Carries 100 A from a fuse's lower cap to a wire terminal. Sizes: d ahead of rail seat, z above bottom, x from pole middle.
- Cap 22.2 x 16, centre d 18.4, z 33.8, top leaning 10 degrees forward. It arrives moving forward and down, and leaves backward and up.
- The housing seats the clip's base with its inner face centred at d 32.6, z 27.3, facing back and 10 degrees up. Pegs stand along the jaws, 8.7 apart; the upper one starts 7.1 from that face and must take the pull of a leaving fuse.
- A separate spring presses each jaw inward with 35 N; the jaws must follow it.
- Terminal: screw axis x -3, z 8. A pad presses on the conductor's front face at d 16.7 with 3 kN; the wire lies behind. The surrounding cage is 12 wide inside and 12 long.
- Housing slot above the terminal: d 14.6 to 16.8.
- 100,000 a year.

Since a spring supplies most of the force, the metal can be chosen for current. I use 2 mm copper ETP, silvered for a lasting contact, and stamp clip and tail in one piece so that there is no joint between them.

The flat jaws are 8.5 wide and stand 22.0 apart as formed, so a 22.2 cap spreads them. Their ends flare 35 degrees to lead it in. A lug on each jaw sits ahead of the upper peg and takes the backward pull; the upward pull brings the jaw's edge against the same peg.

A slit 1.6 wide splits the base and runs 5.5 past the tail's first bend. Each jaw can then follow the spring. The 16 mm tail keeps 14.4 x 2 = 28.8 mm2 beside it, or 3.5 A/mm2.

The tail drops, folds back under the jaws while shifting 3 sideways, then turns down to an 11.6 wide tongue in the cage. There it runs at 4.3 A/mm2. An embossed rib 0.8 high bites the wire.

The part in build123d (millimetres):

```python
"""Lower fuse clip.

The origin is the middle of the base's inner face. z runs out along the jaws (in the housing: back and 10 degrees up),
y down toward the terminal, and x as in the pole.
"""

from math import cos, radians, sin
from build123d import *

HALF = 17.5
HEIGHT = 112
FRONT = 43
PIVOT = (38.5, 44)
LOWER_X = -3
TERMINALS = {"upper": (0, 104, 1), "lower": (LOWER_X, 8, -1)}
CAGE_L = 12
SHUT = 10
CLIP_T, CLIP_R, CLIP_W, JAW_X, JAW_L, JAW_LEAN, FLARE, FLARE_L = 2, 2, 8.5, 12.15, 18.4, 0.5, 35, 3.2
LUG_FOOT = 4
LUG_TOP = 7
LUG_W = 2
CLIP_BASES = {"upper": (-32.4, 31.5, 0), "lower": (-2.9, -17.5, 180)}  # from PIVOT, on axes that lean with the fuse by SHUT: v ahead, u up, then the turn: each faces its cap's way in
TAIL_W, TONGUE_W, TONGUE_L, TAIL_FRONT, GRIP_RIB = 16, 11.6, 12.3, 16.7, (6.5, 2.5, 0.8)  # for 100 A up to the wire
TAIL_BEND, TAIL_KNEE, TAIL_SKEW = 7, {"upper": 9.7, "lower": 12.2}, (3.2, 10.5)
SLIT_W, SLIT_END = 1.6, 5.5  # the slit ends this far past the tail's first bend
ACROSS = Vector(1, 0, 0)
CUT = Mode.SUBTRACT
KEEP = Mode.INTERSECT


def polar(radius, angle, centre=PIVOT):
    return centre[0] + radius * cos(radians(angle)), centre[1] + radius * sin(radians(angle))


def pair(start, end, middle=0):
    return [(middle + start, middle + end), (middle - start, middle - end)]


def mirrored(points):
    return points + [(-x, y) for x, y in reversed(points) if x]


def field(x0, x1, y0, y1, mode=Mode.ADD):
    """A rectangle by its edges."""
    with Locations(((x0 + x1) / 2, (y0 + y1) / 2)):
        Rectangle(abs(x1 - x0), abs(y1 - y0), mode=mode)


def shape(points, mode=Mode.ADD):
    """A polygon through the points, whichever way round they run."""
    area = sum(a[0] * b[1] - a[1] * b[0] for a, b in zip(points, points[1:] + points[:1]))
    Polygon(*(points if area > 0 else points[::-1]), align=None, mode=mode)


def band(corners, thickness, radius):
    """The section of a bent strip, from the corners of its middle line."""
    with BuildLine() as middle:
        FilletPolyline(*corners, radius=radius + thickness / 2)
    trace(middle.line, thickness)


CLIP_SEATS = {which: (polar(u, 90 - SHUT, polar(v, -SHUT)), turn - SHUT) for which, (v, u, turn) in CLIP_BASES.items()}


def jaw_path():
    root = (JAW_X, -CLIP_T / 2)
    throat = polar(JAW_L, 90 + JAW_LEAN, root)
    return mirrored([polar(FLARE_L, 90 - FLARE, throat), throat, root])


def clip_place(which):
    (d, z), angle = CLIP_SEATS[which]
    return Pos(0, -d, z) * Rot(90 - angle, 0, 0)


def terminal_place(which, d):
    """On the screw's axis, d ahead of the rail seat: z points to the front and y to the wire entry."""
    x, z, way = TERMINALS[which]
    return Pos(x, -d, z) * Rot(90, 0, 90 - 90 * way)


def tail_path(which):
    """Corners (y, z) of the tail, from the middle of the clip's base to the end of the cage."""
    place = clip_place(which).inverse() * terminal_place(which, TAIL_FRONT - CLIP_T / 2)
    knee, end = [tuple((place * Pos(0, y, 0)).position)[1:] for y in (-TAIL_KNEE[which], CAGE_L / 2)]
    return [(0, -CLIP_T / 2), (TAIL_BEND, -CLIP_T / 2), knee, end]


def clip_tail(which):
    home, x = clip_place(which).inverse(), TERMINALS[which][0]
    near, far = (TAIL_FRONT - CLIP_T / 2 + run for run in TAIL_SKEW)
    middle = [(x, 0), (x, -near), (0, -far), (0, -FRONT)]
    with BuildPart() as tail:
        with BuildSketch(Plane.YZ):
            band(tail_path(which), CLIP_T, CLIP_R)
        extrude(amount=HALF, both=True)
        with BuildSketch(home):  # from above: it runs over from the pole's middle to its terminal
            shape([(a + side * TAIL_W / 2, b) for side in (1, -1) for a, b in middle[::side]])
        extrude(amount=HEIGHT, mode=KEEP)
        with BuildSketch(home * terminal_place(which, TAIL_FRONT)):  # shoulders of the tongue that lies in the cage
            for span in pair(TONGUE_W / 2, HALF):
                field(*span, CAGE_L / 2 - TONGUE_L, CAGE_L)
        extrude(amount=2 * CLIP_T, both=True, mode=CUT)
    return tail.part


which = "lower"

bend, knee = (Vector(0, *corner) for corner in tail_path(which)[1:3])
way = (knee - bend).normalized()
with BuildPart() as clip:
    with BuildSketch(Plane.XZ):
        band(jaw_path(), CLIP_T, CLIP_R)
    extrude(amount=CLIP_W, both=True)
    with BuildSketch(Plane.YZ):
        field(-CLIP_W / 2, CLIP_W / 2, -3, 30)
        field(-CLIP_W / 2 - LUG_W, 0, LUG_FOOT, LUG_TOP)
    extrude(amount=HALF, both=True, mode=KEEP)
    add(clip_tail(which))
    with BuildSketch(Plane(bend + way * SLIT_END, x_dir=way, z_dir=ACROSS.cross(way))):  # slit that lets each jaw follow the spring
        SlotOverall(2 * TAIL_W, SLIT_W, align=(Align.MAX, Align.CENTER))
    extrude(amount=TAIL_W, both=True, mode=CUT)
    length, width, height = GRIP_RIB
    for d, mode in ((TAIL_FRONT - CLIP_T, Mode.ADD), (TAIL_FRONT, CUT)):  # embossed rib that bites the wire
        with BuildSketch(clip_place(which).inverse() * terminal_place(which, d)):
            Rectangle(length + 2 * height, width + 2 * height)
        extrude(amount=-height, taper=45, mode=mode)

result = clip.part
```
